- Keeps a cornet's piston from turning, and is the fixed seat of its return spring. 1,500 a year.
- Datum: the top face of the valve casing, a ring of 17.5 mm bore and 19.15 mm outside. It has one notch, 3.5 mm wide and 2.5 mm deep, open to the bore.
- A housing of 19.2 mm bore stands round the ring.
- A moving tube, 11.5 mm bore and 14 mm outside, slides up and down through the middle. It has two opposite lengthwise slots, 3.5 and 5.5 mm wide; the narrow one faces the notch.
- The spring, 10.2 mm outside, presses down with 2.1 to 3.8 N.
- Ports 8.7 mm from the axis must stay within 0.2 mm in turning.
- Put in half a turn wrong, the valve must not seat.
- Oil and moisture.

One flat plate can do all of this: a disc for the spring and two lugs out through the slots. It is laser cut from 1 mm C260 brass, the narrow lug is bent down, and the flanks are milled to width.

The disc is 11.3 mm, free in the 11.5 mm tube. The wide lug, 5.4 mm, reaches 9.5 mm from the axis and lies on 0.75 mm of the casing's face. The other is a 3.4 mm key, bent down 2.5 mm so that it stands on the notch's floor; the plate is carried on both sides. Turned half round, the wide lug bridges the notch and the key finds none.

Play of 0.1 mm in slot and notch lets the ports wander about 0.12 mm. Round reliefs at the lugs' roots let the cutter run out into the disc.

CAD program (CadQuery, mm):

```python
"""Guide. The key stands in the casing's notch and the wide lug lies on its top, opposite; turned half round, the lug bridges the notch. So a piston seats one way only."""

from math import cos, radians, sin, sqrt
import cadquery as cq

BALUSTER_BORE = 19.2
BARREL_BORE = 11.5
GUIDE_T = 1
GUIDE_D = 11.3
GUIDE_R = BALUSTER_BORE / 2 - 0.1
GUIDE_BEND = 0.8
KEY_W = 3.4
WIDE_LUG = 5.4
LUG_RELIEF = 2.5
NOTCH_DEPTH = 2.5
LUGS, KEY_X = {0: KEY_W, 180: WIDE_LUG}, GUIDE_R - 0.15  # the narrow lug is bent down into a key, whose back lies at KEY_X


def radial(r, angle, z=0):
    return (r * cos(radians(angle)), r * sin(radians(angle)), z)


def guide_plate(reach):
    """The disc with its wide lug, and its narrow lug out to that reach."""
    corner = sqrt(GUIDE_R ** 2 - (WIDE_LUG / 2) ** 2)
    wide = (
        cq.Workplane("XY")
        .moveTo(0, -WIDE_LUG / 2)
        .lineTo(-corner, -WIDE_LUG / 2)
        .threePointArc((-GUIDE_R, 0), (-corner, WIDE_LUG / 2))
        .lineTo(0, WIDE_LUG / 2)
        .close()
        .extrude(GUIDE_T)
    )
    narrow = cq.Workplane("XY").box(reach, KEY_W, GUIDE_T, centered=(False, True, False))
    return cq.Workplane("XY").circle(GUIDE_D / 2).extrude(GUIDE_T).union(wide).union(narrow)


def lug_root(width):
    """How far out a lug's flanks enter the barrel's slot."""
    return sqrt(BARREL_BORE ** 2 - width ** 2) / 2


inner, root = KEY_X - GUIDE_T, KEY_X - GUIDE_T - GUIDE_BEND
key = (
    cq.Workplane("XZ")
    .moveTo(root - 1, 0)
    .lineTo(root, 0)
    .tangentArcPoint((inner, -GUIDE_BEND), relative=False)
    .lineTo(inner, -NOTCH_DEPTH)
    .lineTo(KEY_X, -NOTCH_DEPTH)
    .lineTo(KEY_X, -GUIDE_BEND)
    .tangentArcPoint((root, GUIDE_T), relative=False)
    .lineTo(root - 1, GUIDE_T)
    .close()
    .extrude(KEY_W / 2, both=True)
)
guide = guide_plate(root).union(key)
for bearing, width in LUGS.items():  # the cutter that sizes the flanks runs out into the disc
    cutters = (
        cq.Workplane("XY", origin=radial(lug_root(width), bearing))
        .rarray(1, width + LUG_RELIEF, 1, 2)
        .circle(LUG_RELIEF / 2)
        .extrude(GUIDE_T, both=True)
    )
    guide = guide.cut(cutters)

result = guide
```
